To close a steel box's side wall on to its end panel before welding, an air cylinder pushes with 402 N through a front plate 110 high and 44 wide, which has four M8 threads on 96 x 30. This part spreads that push over the wall, which is 2 mm thick and 300 high. The push axis is 170 above the box's back and 53.5 behind the wall's end, where the seam is welded. Over its stroke the front plate travels from 54 to 4 mm short of the wall. The part must not scratch the wall or collect spatter. Twelve a year.

Spatter doesn't take to brass readily, and a flat brass face is unlikely to score the wall. It also needs no paint, which would burn beside the seam. The pad is laser-cut and its holes are countersunk on the mill.

At 200 high it covers the wall from 70 to 270. Its 80 mm width brings its edge to 13.5 from the wall's end: close enough to hold the seam shut, yet out of the weld.

A thickness of 10 lets the cylinder stall on the wall with 6 mm of stroke in hand. The pad overhangs the front plate by 45 mm at top and bottom; the stress there is 2.01 × 45² / 2 / 1,333 = 1.5 MPa.

The M8 heads lie 0.2 below the face, so only brass touches the box. Corners are rounded to 6.

The model, in build123d:

```python
"""Side pad.

The origin is where the push axis meets the front plate; x runs along the wall's height, y along the wall's length, and the face at z = 10 presses on the wall.
"""

from types import SimpleNamespace as Sizes
from build123d import *

SIDES = (-1, 1)  # left, right
UP = (0, 0, 1)
HIGH = (Align.CENTER, Align.CENTER, Align.MAX)
CLEARANCE = {4: 4.5, 5: 5.5, 6: 6.6, 8: 9, 10: 11, 16: 17.5}
SUNK_HEAD, SUNK = 2.24, 0.2  # ISO 10642: head over thread, and how far it lies under the face
PUSHER = Sizes(bore=32, stroke=50, out=44, width=112, thick=48, length=112, rod=16, guide=20, guides=78, collar=24, piston=22, gap=10,
               plate=(110, 44, 12), plate_holes=(96, 30), plate_thread=8, holes=(42, 48), screw=6, first_hole=21, sink=12, port_x=35, ports=(13, 105), rear_ports=(16, 89), nose=(23, 4))
PAD_L = 200
PAD_T = 10
PAD_R = 6
PAD_W = 80


def on(normal, points):
    """Places on a face that looks along normal."""
    return Locations(*[Plane(tuple(p), z_dir=normal).location for p in points])


def grid(across, along, z=0, x=0, y=0):
    return [(x + i * across / 2, y + j * along / 2, z) for i in SIDES for j in SIDES]


def drilled(d, depth):
    Cylinder(d / 2, depth, align=HIGH, mode=Mode.SUBTRACT)


def countersunk(m, through):
    drilled(CLEARANCE[m], through)
    mouth = SUNK_HEAD * m / 2 + SUNK
    Cone(CLEARANCE[m] / 2, mouth, mouth - CLEARANCE[m] / 2, align=HIGH, mode=Mode.SUBTRACT)


PAD_SCREWS = grid(*PUSHER.plate_holes, PAD_T)


def pad_outline():
    with BuildSketch() as outline:
        RectangleRounded(PAD_L, PAD_W, PAD_R)
    return outline.sketch


with BuildPart() as pad:
    extrude(pad_outline(), amount=PAD_T)
    with on(UP, PAD_SCREWS):
        countersunk(PUSHER.plate_thread, PAD_T)

result = pad.part
```
